A terminal box sits on top of a motor, and leads rise into it through two holes. This part seals between them to IP54. The datum is the box's centre, x forward and y sideways.

- Box underside: x −52.5 to 56, y ±42.
- The box stands on four bare feet, 9 mm square, at x ±27, y ±33. Elsewhere the gap is 1.0 mm.
- Holes in the motor: 26 mm at x 19, y 8, and 18 mm at x −36, y −14. Their edges are metal, and the leads must not chafe on them.
- The larger hole runs forward as a slot to a joint across the motor at x 40.5; both must be covered.
- Plugs 18.2 and 13.9 mm across corners pass the holes at assembly.
- Metal up to about 110 °C; 3,000 a year.

With a slot and a joint to cover, a narrow ring round the edge would leave paths underneath, so I make a full sheet with only the openings it needs. It is closed-cell EPDM foam, 1.5 mm thick, squeezed to the 1.0 mm gap when the feet touch metal.

The sheet is 107.5 × 83 mm, 0.5 mm inside the box's edge so that it doesn't show. The four foot openings are 9.4 mm square, which keeps foam from under the feet, where the earth passes.

The lead openings are 23 and 15 mm, so a soft lip 1.5 mm wide stands inside each metal edge and holds the leads off it. Both still pass their plugs. A steel-rule die cuts the outline and all six openings in one stroke.

The model, in CadQuery:

```python
"""Box gasket."""

import cadquery as cq

GASKET_T = 1.5
GASKET_PLAY = 0.2
BOX_W = 84
BOX_FRONT = 56
BOX_BACK = 52.5
BOX_R = 3
BOX_FOOT = 9
BOX_SCREWS = [(i, j * 33) for i in (27, -27) for j in (1, -1)]
POWER_WINDOW, SIGNAL_WINDOW = (19, 8, 26), (-36, -14, 18)  # x, y, diameter; each passes its plugs

back, front, side = BOX_BACK - 0.5, BOX_FRONT - 0.5, BOX_W / 2 - 0.5
foot = BOX_FOOT + 2 * GASKET_PLAY

feet = (
    cq.Workplane("XY")
    .pushPoints(BOX_SCREWS)
    .rect(foot, foot)
    .extrude(GASKET_T)
    .edges("|Z")
    .fillet(0.5)
)

gasket = (
    cq.Workplane("XY")
    .center((front - back) / 2, 0)
    .rect(front + back, 2 * side)
    .extrude(GASKET_T)
    .edges("|Z")
    .fillet(BOX_R)
    .cut(feet)
)
for x, y, d in (POWER_WINDOW, SIGNAL_WINDOW):  # a lip keeps the leads off the metal
    gasket = gasket.cut(cq.Workplane("XY").center(x, y).circle(d / 2 - 1.5).extrude(GASKET_T))

result = gasket
```
